- A mitten-like hand that seems to hold a tray; a steel tube inside does the work.
- Datum: the floor under the robot's centre; x to its left, front is −y.
- Wrist: a sleeve, 54 outside and 49 inside, ends at y = −240 on the axis x = 205, z = 821.
- On that axis a 25 mm tube runs on to y = −371. Two 14 mm posts rise from it at y = −258 and −352.
- The hand goes on from the front, over tube and posts. A separate flush cover, 20.6 wide and 2 thick, then closes the way they needed.
- Tray: side edge at x = 221, from z = 854 to 868. It lies on a 2 mm steel plate, which the posts carry and which reaches out to x = 214. A cloth must reach under both.
- Drinks run down the tray's edge; water that gets in must get out.
- 120 a year.

A hollow, rounded hand with a thumb has undercuts everywhere, and 120 a year won't pay for a mould. I sinter it from PA12, then sand and paint it.

The palm is cut flat at z = 847.5, which leaves a cloth 6.5 mm under the tray's edge and 4.5 mm under the steel plate further in. The thumb stands 1 mm outside the tray's edge and rises about 11 mm above it, so the hand appears to grip.

At the wrist a 48.6 mm spigot, 12 mm long, leaves 0.2 mm all round for adhesive. A 16 mm slot in the palm, open to the wrist, lets the hand slide past the posts. Round it lies a recess 21 mm wide and 2 mm deep for the cover. The palm's deck is 4.5 mm thick, so 2.5 mm remains under the cover; the palm's other walls are about 3.5 mm, and the thumb and the fingertips are solid. A 4 mm hole in the underside drains whatever gets in.

CAD program (build123d, mm):

```python
"""Left hand. A mitten that cups the tray's edge, the thumb standing beside the rim."""

from build123d import *

WALL = 3
BOND = 0.2  # adhesive between two pieces
REVEAL = 1  # between the tray's edge and the thumb
ARM_X = 205
ELBOW_Z = 821
WRIST_Y, WRIST_D, LIMB_WALL = -240, 54, 2.5
PALM_Z = 847.5
PALM_DECK = 4.5
PALM_SLOT = 16
PALM_COVER = (21, 2)
WEEP_D, WEEP_Y = 4, -292
PALM = [(WRIST_Y, ARM_X, ELBOW_Z, 27, 27), (-265, 206, 823, 30, 30), (-300, 207, 826, 32, 34), (-335, 207, 829, 33, 35), (-370, 208, 832, 31, 31),
        (-395, 209, 837, 26, 24), (-414, 210, 842, 18, 16), (-424, 211, 845, 8, 8)]
THUMB = [(-250, 222, 836, 4, 6), (-266, 225, 848, 10, 18), (-295, 228, 856, 12, 23), (-340, 229, 856, 12, 22), (-380, 229, 857, 11, 17), (-400, 228, 859, 8, 10), (-408, 227, 860, 4, 4)]
TRAY = (442, 362)
STUD_Y = (-258, -352)
CUT = Mode.SUBTRACT


def room(x, y, z):
    """A box between two values on each axis."""
    return Solid.make_box(x[1] - x[0], y[1] - y[0], z[1] - z[0], Plane((x[0], y[0], z[0])))


def rod(d, start, way, long):
    return Solid.make_cylinder(d / 2, long, Plane(start, z_dir=way))


def limb(rows, inset=0):
    with BuildPart() as p:
        for y, x, z, half_w, half_h in rows:
            with BuildSketch(Plane.XZ.offset(-y)):
                with Locations((x, z)):
                    Ellipse(half_w - inset, half_h + 0.05 - inset)
        loft()
    return p.part


PALM_COVER_Y = (STUD_Y[1] - 13, WRIST_Y)

spigot, (cover, thick) = WRIST_D - 2 * LIMB_WALL - 2 * BOND, PALM_COVER
with BuildPart() as hollow:
    add(limb([(WRIST_Y - 3, *PALM[0][1:]), *PALM[1:-2]], WALL + 0.5))
    split(bisect_by=Plane.XY.offset(PALM_Z - PALM_DECK), keep=Keep.BOTTOM)
with BuildPart() as p:
    add(limb(PALM))
    add(limb(THUMB))
    add(rod(spigot, (ARM_X, WRIST_Y + 12, ELBOW_Z), (0, -1, 0), 12))
    add(hollow.part, mode=CUT)
    add(rod(spigot - 2 * LIMB_WALL, (ARM_X, WRIST_Y + 12, ELBOW_Z), (0, -1, 0), 20), mode=CUT)
    add(room((0, TRAY[0] / 2 + REVEAL), (-500, 0), (PALM_Z, 900)), mode=CUT)
    add(room((ARM_X - PALM_SLOT / 2, ARM_X + PALM_SLOT / 2), (STUD_Y[1] - 9, 0), (ELBOW_Z, 900)), mode=CUT)
    add(room((ARM_X - cover / 2, ARM_X + cover / 2), (PALM_COVER_Y[0], 0), (PALM_Z - thick, 900)), mode=CUT)
    add(rod(WEEP_D, (ARM_X, WEEP_Y, ELBOW_Z), (0, 0, -1), 40), mode=CUT)

result = p.part
```
